A dosing pump's drive moves with up to 4300 N, so it is boxed in. This piece is the wall round its back and two sides; 80 a year.

Datum: the middle of the housing's back, outer face, at the top edge of the lower skirt. That skirt is 1.5 mm sheet, 316 wide, with 25 mm corner radii, and the wall continues it upward. A separate lid, with its own front wall, is joined to it for good: the lid's underside is 110.5 up, and the inner face of its front wall is 333.5 forward. The bend between them has an inside radius of 1.5, and begins 332 forward.

The servo's end comes within 5 mm of the datum. The wall carries only the lid and the push of a hand. Operators wipe it daily, and its lower edge is handled whenever the cover is lifted off.

The wall follows the skirt's outline, so that the two read as one housing: 316 wide, 333.5 deep, 110.5 high, with the same 25 mm corners. In 1.5 mm sheet the inner face clears the servo by 3.5.

Both sides run on to 333.5, where they meet the lid's front wall. Sides that ended where the bend begins, at 332, would leave a gap of 1.5: as wide as the sheet is thick, too wide for a clean weld. Each side's upper front corner is rounded to 1.5 to fit the lid's bend.

One strip, about 959 long, makes all three sides. It is laser cut and its two corners are rolled, so no upright seam shows and no tool is needed for 80 a year. It has no holes: the lid carries the fixings.

DC01 bends and welds easily. It gets its colour from powder, applied after the lid is welded on, so that the weld is covered too. The long edges are broken by 0.25 and brushed, for the hands that lift the cover.

The model, in OpenSCAD:

```openscad
// Cover band. Forward is +x and up is +z; the brief's datum is at x = -431, y = 0, z = 0.

$fn = 96;
eps = 0.01;

SHEET = 1.5;
EDGE_BREAK = 0.25;

BASE_X = -431;  // back of the base
BASE_W = 316;
BASE_R = 25;
COVER_FRONT = -96;
COVER_H = 112;
BEND_R = 1.5;  // inside the lid's bend

// The plan of a pump: square in front, rounded behind.
module base_outline(inset, front) {
    back = BASE_X + inset;
    half = BASE_W / 2 - inset;
    r = BASE_R - inset;
    hull() {
        for (side = [-1, 1])
            translate([back + r, side * (half - r)])
                circle(r);
        translate([front - 1, -half])
            square([1, 2 * half]);
    }
}

module slab(inset, front, low, high) {
    translate([0, 0, low])
        linear_extrude(high - low)
            base_outline(inset, front);
}

// The outer skin, with its top and bottom edges broken.
module outside(front, high) {
    hull() {
        slab(EDGE_BREAK, front, 0, high);
        slab(0, front, EDGE_BREAK, high - EDGE_BREAK);
    }
}

// The space within the sheet, flared at the top and bottom edges.
module inside(front, high) {
    wide = SHEET - EDGE_BREAK - eps;
    slab(SHEET, front, -eps, high + eps);
    hull() {
        slab(wide, front, -2 * eps, -eps);
        slab(SHEET, front, EDGE_BREAK - eps, EDGE_BREAK);
    }
    hull() {
        slab(SHEET, front, high - EDGE_BREAK, high - EDGE_BREAK + eps);
        slab(wide, front, high + eps, high + 2 * eps);
    }
}

// What the lid's bend takes off the upper front corner of both sides.
module bend_corner(front, high) {
    translate([front - BEND_R, 0, high - BEND_R])
        rotate([90, 0, 0])
            linear_extrude(BASE_W + 2, center = true)
                difference() {
                    square(BEND_R + 1);
                    circle(BEND_R);
                }
}

module wrapper(front, high) {
    difference() {
        outside(front, high);
        inside(front + 1, high);
        // Both upright edges of each front end
        for (side = [-1, 1], inset = [0, SHEET])
            translate([front, side * (BASE_W / 2 - inset), -1])
                cylinder(r = EDGE_BREAK, h = high + 2, $fn = 4);
        bend_corner(front, high);
    }
}

// The sides end against the inner face of the lid's front wall.
wrapper(COVER_FRONT - SHEET, COVER_H - SHEET);
```
